The rotor of a small drone motor needs an end plate that joins its shaft to its steel ring. Measure everything from the end face of the lower bearing, going outward (down).

The shaft is 1.0 mm, ground, and passes through. Only the bearing's inner ring, 1.8 mm across, may be touched; the fixed tube round it is 3.8 mm across and ends at the same face. Coil ends reach 0.3 mm below that face, from 2.5 mm radius outward. The steel ring, 10.5 mm outside and 9.3 mm inside, ends at 1.1 mm; a rib inside it starts 0.65 mm further up. The propeller's cup rests on the outer face at 1.6 mm and has three air windows between radii of 2.2 and 4.6 mm.

Peak torque is 3.2 mN·m, and free speed reaches 65,000 rpm, so it must run true. The coils need cooling air. Make 200,000 a year.

Running true at 65,000 rpm decides the process: shaft bore, hub and ring spigot are turned in one chucking. 7075 keeps the rotor light and is strong enough for a press fit.

The bore is reamed to 0.985 mm, so the shaft presses in with 0.015 mm interference over 1.5 mm. Even 100 MPa of grip with 0.1 friction holds about 24 mN·m against the 3.2 needed.

A 1.7 mm land, 0.2 mm high, touches the bearing's inner ring and nothing else. The hub behind it is 2.8 mm across. The plate is 1 mm thick, which leaves 0.3 mm under the coils. Its 10.5 mm flange seats the ring axially, and a 9.27 mm spigot centres it with 0.015 mm a side for adhesive.

Three curved windows, 2.4 mm wide, let air through to the coils in line with those in the propeller. The spokes between them are 0.8 mm at their narrowest. The windows are milled, then the cap is anodised with its bore plugged. An 8 µm film grows about 0.004 mm outward on each face, and in the bore it would raise the interference from 0.015 to 0.023 mm. On the spigot it leaves 0.011 mm a side, still enough for the adhesive.

The model, in CadQuery:

```python
"""Bell cap. z = 0 is the motor's mounting face: the lower bearing's end face is at z = -5.4, and outward (down) is -z."""

import math

import cadquery as cq

MOUNT_ANGLES = (60, 180, 300)
SEAT_LEAD, GLUE_GAP = 0.1, 0.015  # lead-in chamfers, and the play a side of glued seats
TUBE_END = -5.4
BELL_D = 10.5
BELL_NECK = 9.3
BELL_END = -7
CAP_FLANGE, CAP_SPIGOT, CAP_CHAMFER, CAP_HUB_D, CAP_LAND_D, CAP_LAND_H = 0.5, 0.5, 0.2, 2.8, 1.7, 0.2
CAP_BORE = 0.985  # reamed: the shaft is pressed in
CAP_WINDOW_R, CAP_WINDOW_W, CAP_WINDOW_ARC = 3, 2.4, 56


def turned(*profile):
    """A round piece from its half section (radius, z)."""
    return cq.Workplane("XZ").polyline(profile).close().revolve(360, (0, 0, 0), (0, 1, 0))


spigot, plate, land = BELL_NECK / 2 - GLUE_GAP, BELL_END + CAP_FLANGE + CAP_SPIGOT, TUBE_END - CAP_LAND_H
part = turned((CAP_BORE / 2, BELL_END), (BELL_D / 2 - CAP_CHAMFER, BELL_END), (BELL_D / 2, BELL_END + CAP_CHAMFER), (BELL_D / 2, BELL_END + CAP_FLANGE), (spigot, BELL_END + CAP_FLANGE),
              (spigot, plate - SEAT_LEAD), (spigot - SEAT_LEAD, plate), (CAP_HUB_D / 2, plate), (CAP_HUB_D / 2, land), (CAP_LAND_D / 2, land), (CAP_LAND_D / 2, TUBE_END),
              (CAP_BORE / 2 + SEAT_LEAD, TUBE_END), (CAP_BORE / 2, TUBE_END - SEAT_LEAD))

inner, outer = CAP_WINDOW_R - CAP_WINDOW_W / 2, CAP_WINDOW_R + CAP_WINDOW_W / 2
c, s = math.cos(math.radians(CAP_WINDOW_ARC / 2)), math.sin(math.radians(CAP_WINDOW_ARC / 2))
window = (
    cq.Workplane("XY", origin=(0, 0, BELL_END))
    .moveTo(outer * c, -outer * s)
    .threePointArc((outer, 0), (outer * c, outer * s))
    .tangentArcPoint((inner * c, inner * s), relative=False)
    .threePointArc((inner, 0), (inner * c, -inner * s))
    .tangentArcPoint((outer * c, -outer * s), relative=False)
    .close()
    .extrude(plate - BELL_END)
)
for angle in MOUNT_ANGLES:
    part = part.cut(window.rotate((0, 0, 0), (0, 0, 1), angle))

result = part
```
